Behind the first shaft seal of a 400 m underwater drive, a ring must close the seal's gland and hold the seal against 40 bar, which is 374 N. Take the ring's seal-side face as datum. The gland is 14.8 mm across, or 14.75 mm once anodised, and widens to a 22 mm seat 1.1 mm behind that face. A seal carrier, 21.9 mm across with a 15.5 mm opening, backs the ring from 2 mm on. The greased 10 mm stainless shaft turns at 167 rpm and can move 0.1 mm sideways. The second seal follows behind, and the space between the two should hold grease. The ring stays dry unless the first seal leaks. Make 300 a year.

Phosphor bronze is chosen because it tolerates a touch from the stainless shaft. The ring is turned, with nose and bore in one chucking.

The bore is 10.25 mm, which gives 0.125 mm of clearance and leaves the seal little gap to creep into. The ring can sit 0.025 mm off centre in the anodised gland, so 0.1 mm is left for the shaft's 0.1 mm of movement. That is just enough, with nothing over for tolerances, so the shaft may touch the bronze lightly at its full movement. A nose 14.7 mm across and 1.2 mm long enters the gland. The 21.5 mm flange behind it is 0.8 mm thick, and rests on the carrier with 0.1 mm of play to the cap.

The flange is the weak section, where it crosses the carrier's opening: 374 N round 15.5 mm is 7.7 N/mm, and at a 1.5 mm lever gives 6 × 7.7 × 1.5 / 0.8² = 108 MPa, against a yield near 280 MPa.

A 1 mm chamfer at the back of the bore holds the grease.

CAD program (CadQuery, mm):

```python
"""Backing ring."""

import cadquery as cq

LAND_D = 10.25  # in backing ring and carrier, where the shaft moves 0.1 at most
GLAND_D = 14.8
GLAND_LAND = 1.2
BACKING_D = 21.5
BACKING_T = 2
GREASE_ROOM = 1  # a chamfer in the backing ring, between the two seals
SEAL_PLAY = 0.1

nose = GLAND_D - SEAL_PLAY
ring = (
    cq.Workplane("XY")
    .circle(nose / 2)
    .extrude(GLAND_LAND)
    .faces(">Z")
    .workplane()
    .circle(BACKING_D / 2)
    .extrude(BACKING_T - GLAND_LAND)
    .faces(">Z")
    .workplane()
    .hole(LAND_D)
    .faces(">Z")
    .edges(cq.selectors.RadiusNthSelector(0))
    .chamfer(GREASE_ROOM)
)

result = ring
```
